This small shaft is the trigger of the breaker's closing spring. Turned by 20 degrees, it lets a pawl go. Lengths count from the mechanism's middle plane.

- Bearings: bore 6, ending at 5 with a chamfer of 0.6; bore 10 in a plate from 36 to 40. Another shaft enters the first bearing from the far side up to 0.5 short of the middle, and must turn independently.
- Pawl: its tail, 4 wide, is centred at 29. It swings past 0.3 short of the shaft's axis. At rest the shaft must block it.
- Lever: 10 wide, centred at 11.3, fixed to the shaft and turning it.
- Rocker: from 16.5 to 23.1, bore at least 10.1, free to turn on the shaft.

If the motor runs on against the pawl, its tail presses with about 156 N: (24 + 3.9) N m / 27.5 mm x 11.4 / 74.2. The latch must release as lightly after years of dust as when new. Quantity: 3,000 a year.

A half-moon is the simplest trigger here. I cut the shaft to its axis over the pawl's width, from 25 to 33. At rest the flat is tilted by 20 degrees, so its edge stands 4.95 x sin 20 = 1.7 in the tail's way. Less the 0.3 by which the tail passes, that is a bite of 1.4. Turning the flat level frees it.

Strength hardly matters: 156 N bend the half section with less than 50 MPa. Wear of the edge does, because a rounded edge would let go by itself. So the shaft is turned from 16MnCr5, case-hardened to 58 HRC and ground.

The diameter is 9.9, with a journal of 5.9 for the middle bearing. The journal starts 0.5 from the middle plane, clear of the other shaft. A fillet of 0.5 eases its shoulder.

A second flat, from 4.6 to 16.8, seats the lever, with an M3 thread. Two clip grooves hold the rocker and the shaft in place.

CAD program (CadQuery, mm):

```python
"""Closing shaft."""

import cadquery as cq

RUN = 0.1  # a running pin under its hole
END_PLAY = 0.1
FRAME_X = 36
FRAME_T = 4
FRAME_OUT = FRAME_X + FRAME_T
MOON_D = 10
CLOSING_LEVER_X = 11.3
ROCKER_X = 16.5
ROCKER_HUB = 6.6

GROOVE_D, GROOVE_W = 7, 0.9 + 0.05  # DIN 6799: diameter and width
MOON_START = 0.5
MOON_JOURNAL = 4.6
MOON_FILLET = 0.5
MOON_GROOVE, ROCKER_GROOVE = FRAME_X - END_PLAY - GROOVE_W, ROCKER_X + ROCKER_HUB + END_PLAY

end = FRAME_OUT + 1
flats = [(MOON_JOURNAL, ROCKER_X + 0.3), (25, 33)]
grooves = [ROCKER_GROOVE, MOON_GROOVE]
threads = [CLOSING_LEVER_X]

edge = 0.4
journal_r = (6 - RUN) / 2
shaft_r = (MOON_D - RUN) / 2
shoulder = MOON_START + MOON_JOURNAL

# Half section (radius, z), with both ends chamfered
points = [(shaft_r, shoulder)]
for z in grooves:
    points += [
        (shaft_r, z),
        (GROOVE_D / 2, z),
        (GROOVE_D / 2, z + GROOVE_W),
        (shaft_r, z + GROOVE_W),
    ]
points += [(shaft_r, end - edge), (shaft_r - edge, end), (0, end)]

shaft = (
    cq.Workplane("XZ")
    .moveTo(0, MOON_START)
    .lineTo(journal_r - edge, MOON_START)
    .lineTo(journal_r, MOON_START + edge)
    .lineTo(journal_r, shoulder - MOON_FILLET)
    .tangentArcPoint((MOON_FILLET, MOON_FILLET))
    .polyline(points, includeCurrent=True)
    .close()
    .revolve(360, (0, 0, 0), (0, 1, 0))
)

for z0, z1 in flats:
    pocket = (
        cq.Workplane("XY")
        .box(12, 6, z1 - z0, centered=(True, False, False))
        .edges("|X")
        .fillet(MOON_FILLET)
        .translate((0, -6, z0))
    )
    shaft = shaft.cut(pocket)

holes = cq.Workplane("XZ").pushPoints([(0, x) for x in threads]).circle(3 / 2).extrude(-6)

result = shaft.cut(holes)
```
